On top of a cleaner tank, a neck must carry a washing basin and let it be uncoupled by hand; 3,000 are needed a year. Its end face stands 32 mm above the top of a 1.2 mm steel dome of 420 mm radius, and receives a 42.5 mm flange with a 35.8 mm spigot, 12 mm long, whose O-ring measures 37 mm outside before it is squeezed and seals in a 36 mm bore, while an M45 x 1.5 nut reaches 14 mm down the outside and a 28 mm dip tube hangs through the middle. The full basin weighs 85 kg, so up to 830 N presses down, and the joint holds water-based cleaner and air at 1 bar during proof.

The neck combines a thread, a seal bore and a foot on thin sheet. All three are round about one axis, so it is turned, from S235, which welds readily to the steel dome.

The foot flares from 45.8 to 59.8 mm. That spreads the 830 N over 188 mm of dome edge instead of 144 mm. Its last 5 mm are straight, to stand in a 60 mm hole for the weld. The M45 x 1.5 thread is 16 mm long, 2 mm more than the nut covers, and ends about 17 mm above the seam, away from the weld.

The 36 mm bore leaves the spigot 0.1 mm all round and the dip tube 4 mm. At the mouth it opens to 37.2 mm, just wider than the free O-ring, so the ring is squeezed gradually on the cone and isn't cut by an edge.

The model, in FreeCAD:

```python
"""Centre neck."""

import FreeCAD as App
import Part
from FreeCAD import Vector

M45F = (45, 1.5)
NECK_D = 46
NECK_FOOT = 60
NECK_BORE = 36
NECK_L = 35
WELD_PLAY = 0.2
NECK = [(43, 0), (M45F[0], -1), (M45F[0], -19), (NECK_D - WELD_PLAY, -20)]
NECK_FLARE = [(NECK_D - WELD_PLAY, -23), (NECK_FOOT - WELD_PLAY, -30)]
NECK_IN = [(37.2, 0), (NECK_BORE, -1.6)]
outline = NECK + NECK_FLARE
length = NECK_L
outside = outline + [(outline[-1][0], -length)]
inside = NECK_IN + [(NECK_BORE, -length)]

points = [Vector(d / 2, 0, z) for d, z in outside + inside[::-1]]
profile = Part.Face(Part.makePolygon(points + points[:1]))
result = profile.revolve(Vector(0, 0, 0), Vector(0, 0, 1), 360)

Part.show(result)
```
